20 mm behind the drive board of a robot joint, a plate must hold an encoder reader, a brake solenoid and part of the cap. With the joint's axis as origin, four M3 posts stand at 47.5 mm radius, ±45°, and at 40 mm, 148° and 212°. The cap's other two M3 screws need a hold at 47.5 mm, 135° and 225°. A ball bearing of 23 mm outside on the turning cable tube sits in the middle, and the reader must stay true to its 50 mm code disc. The reader takes two M2 at x −30, y ±5.5. The solenoid is centred at y −33, with two M2 at x ±9 and a 3 mm plunger tail coming through. Plugs rise at 45 mm radius, between −30° and 26°, between 78° and 107°, and at 195° and 243°. The housing leaves a radius of 54 mm. Loads are light; 12,000 a year.

Everything here is a hole in a flat sheet, and 12,000 a year pay for a die, so the plate is stamped from 2.5 mm 5052.

The outline is a 78 mm square with rounded corners, because the posts and cap screws at 47.5 mm radius need metal in all four corners and a full disc would cover the plugs. A 34 mm radius scoop on the +x side clears the three there. The plug at 243° is not quite free: its middle is only 1.1 mm outside the square, so the edge overhangs part of it. It is the brake's small two-pin plug, and goes in under the plate, which stands 20 mm off the board.

The reader has to follow the disc, so the bearing centres the plate. A pierced hole is not true enough for that, and the middle is bored to 23 mm afterwards. The post holes are 3.4 mm, so the plate can settle on the bearing before the posts clamp it.

Two 4.25 mm holes take clinch nuts for the cap, since 2.5 mm of aluminium is thin for M3 threads. The shank of an M3 clinch nut measures up to 4.22 mm, and a 4.2 mm hole would be up to 0.02 mm too tight for it, so the die pierces them at 4.25 mm, +0.08 and nothing under. An 8 mm sight hole shows the disc, and a 3.4 mm hole passes the plunger's tail.

CAD program (CadQuery, mm):

```python
"""Large rear plate."""

import math
import cadquery as cq

CLEARANCE = {2: 2.4, 3: 3.4, 4: 4.5, 6: 6.6, 8: 8.5}


class LARGE:
    post_r = 47.5
    cap_turns = (45, 135, 225, 315)
    far_posts = ((40, 148), (40, 212))  # the sloping cap leaves no room for risers on this side
    steady = (17, 23, 4)
    rear_t = 2.5
    pin_r = 33
    disc_r = 25
    reader_turn = 180


REAR_SQUARE = 78
SOLENOID_PITCH = 18
SOLENOID_TURN = 270
BUTTON_D = 3
READER_SCREW_X = 5
READER_PITCH = 11
CLINCH_HOLE = 4.25  # for M3: +0.08, nothing under


def polar(radius, degrees):
    return radius * math.cos(math.radians(degrees)), radius * math.sin(math.radians(degrees))


def riser_turns(j):
    return [turn for turn in j.cap_turns if polar(1, turn)[0] > 0]


def post_places(j):
    """Those that carry risers, then the far ones."""
    return [polar(radius, turn) for radius, turn in (*((j.post_r, turn) for turn in riser_turns(j)), *j.far_posts)]


def nut_places(j):
    return [polar(j.post_r, turn) for turn in j.cap_turns if turn not in riser_turns(j)]


def pair(x, pitch, turn):
    """Two places astride the ray at this turn, x out from the axle."""
    along, across = polar(x, turn), polar(pitch / 2, turn + 90)
    return [(along[0] + side * across[0], along[1] + side * across[1]) for side in (-1, 1)]


def small_screw_places(j):
    return (pair(j.disc_r + READER_SCREW_X, READER_PITCH, j.reader_turn)
            + pair(j.pin_r, SOLENOID_PITCH, SOLENOID_TURN))


def rear_plate_blank(j):
    plugs_room = cq.Workplane("XY").center(REAR_SQUARE / 2 + 18, 0).circle(34).extrude(j.rear_t)  # room for plugs and leads
    return (
        cq.Workplane("XY")
        .box(REAR_SQUARE, REAR_SQUARE, j.rear_t, centered=(True, True, False))
        .edges("|Z").fillet(5.5)
        .cut(plugs_room)
        .faces(">Z").workplane(origin=(0, 0, 0))
        .pushPoints([(-20.5, 0)]).hole(2 * 4)  # sight hole over the disc
        .pushPoints(nut_places(j)).hole(CLINCH_HOLE)
        .pushPoints(post_places(j)).hole(CLEARANCE[3])
        .pushPoints(small_screw_places(j)).hole(CLEARANCE[2])
    )


j = LARGE

result = (
    rear_plate_blank(j)
    .faces(">Z").workplane(origin=(0, 0, 0))
    .pushPoints([(0, 0)]).hole(j.steady[1])  # J7: the axle's bearing centres the plate, and with it the reader, on the disc
    .pushPoints([polar(j.pin_r, SOLENOID_TURN)]).hole(CLEARANCE[BUTTON_D])
)
```
